A swivel castor under a robot cart sits lower than the rail that must carry it, and partly outside it. This part bridges the two. Datum: the swivel axis at the top of the castor's plate; y outward, z up.

- Castor plate 54 × 54, with M5 screws from below on 42 × 42.
- Rail: flange with its underside at z 46, flat inside y −12, reaching inward from an upright web whose outer face is at y −5. M5 screws come down through it at x ±18, y −21 and −35.
- Load: up to 205 N upward, acting as much as 15 off the swivel axis in any direction.
- Room: x ±36; inward to y −55; upward to z 100.
- Both screw sets are undone for service. Dry rooms, 30 a year.

At 30 a year a printed PETG block costs no tooling and takes this shape in one piece. The body is 55 square, to match the castor's plate.

The inner row of rail screws lies beyond the body, so a heel reaches 15 mm further in under the flange. It earns its place. With the castor turned outward the load acts 27 mm outside the flange's flat, 5.5 N m, and the inner row holds that with about 120 N a screw.

The rail lies in a rebate, with 0.3 of play at its web, and the outer part of the block rises beside it to z 66.

It prints on the castor's seat. The heel's underside and the roof of the 34 mm hollow both rise at 45°, so neither needs support. All eight screws go into heat-set inserts, which survive repeated service; the outer lower holes have vents. The insert holes are 6.4 mm, which the usual M5 insert, 9.5 long, takes. In a 6 mm hole, 0.4 too tight, it starts crooked and pushes up melt. The 6.4 leaves 3.3 of wall at the body's sides.

The model, in CadQuery:

```python
"""Castor block. The castor's plate lies on z = 0; +y points outward. A heel reaches in under the deck rail."""

import cadquery as cq

SIDES = (-1, 1)
FRAME_Y, FRAME_Z = 160, 130  # outer face and underside of the deck rails
CASTOR_X = -304
CASTOR_Y = 165
CASTOR_H = 84
CASTOR_HOLES = 42
BLOCK_W, BLOCK_H, BLOCK_R, BLOCK_VENT, BLOCK_VENT_Z = 55, 66, 1.5, 3, 13
BLOCK_LEDGE, BLOCK_PLAY = FRAME_Z - CASTOR_H, 0.3  # the deck rail lies in a rebate
BLOCK_HEEL, BLOCK_HEEL_H, BLOCK_CORE, BLOCK_CORE_H = 15, 10, 34, 20
BLOCK_SCREWS, BLOCK_SCREW_Y = (36, 14), 137


def grid(x_pitch, y_pitch, x_count, y_count, at=(0, 0)):
    return [(at[0] + (i - (x_count - 1) / 2) * x_pitch, at[1] + (j - (y_count - 1) / 2) * y_pitch) for i in range(x_count) for j in range(y_count)]


BLOCK_SCREW_AT = grid(*BLOCK_SCREWS, 2, 2, (CASTOR_X, BLOCK_SCREW_Y))

inner, heel = -BLOCK_W / 2, -BLOCK_W / 2 - BLOCK_HEEL
block = (
    cq.Workplane("XY")
    .box(BLOCK_W, BLOCK_W, BLOCK_H, centered=(True, True, False))
    .edges("|Z")
    .fillet(BLOCK_R)
    .faces(">Z")
    .edges()
    .chamfer(0.6)
)
block = block.union(
    cq.Workplane("YZ")
    .polyline([(inner, BLOCK_LEDGE), (heel, BLOCK_LEDGE), (heel, BLOCK_LEDGE - BLOCK_HEEL_H), (inner, BLOCK_LEDGE - BLOCK_HEEL_H - BLOCK_HEEL)])
    .close()
    .extrude(BLOCK_W / 2 - BLOCK_R, both=True)
)
block = block.cut(
    cq.Workplane("XY", origin=(0, FRAME_Y + BLOCK_PLAY - CASTOR_Y - BLOCK_W, BLOCK_LEDGE))
    .box(BLOCK_W, BLOCK_W, BLOCK_H, centered=(True, False, False))
)
block = block.cut(  # a hollow with a pointed roof
    cq.Workplane("XZ")
    .polyline([(0, 0), (BLOCK_CORE / 2, 0), (BLOCK_CORE / 2, BLOCK_CORE_H), (0, BLOCK_CORE_H + BLOCK_CORE / 2)])
    .close()
    .revolve(360, (0, 0, 0), (0, 1, 0))
)
block = block.cut(  # for M5 heat-set inserts
    cq.Workplane("XY")
    .rarray(CASTOR_HOLES, CASTOR_HOLES, 2, 2)
    .circle(3.2)
    .extrude(BLOCK_VENT_Z + BLOCK_VENT)
)
block = block.cut(  # for M5 heat-set inserts
    cq.Workplane("XY", origin=(0, 0, BLOCK_LEDGE))
    .pushPoints([(x - CASTOR_X, y - CASTOR_Y) for x, y in BLOCK_SCREW_AT])
    .circle(3.2)
    .extrude(-11)
)
block = block.cut(  # vents of the outer insert holes
    cq.Workplane("XZ", origin=(0, BLOCK_W / 2, 0))
    .pushPoints([(s * CASTOR_HOLES / 2, BLOCK_VENT_Z) for s in SIDES])
    .circle(BLOCK_VENT / 2)
    .extrude((BLOCK_W - CASTOR_HOLES) / 2)
)

result = block
```
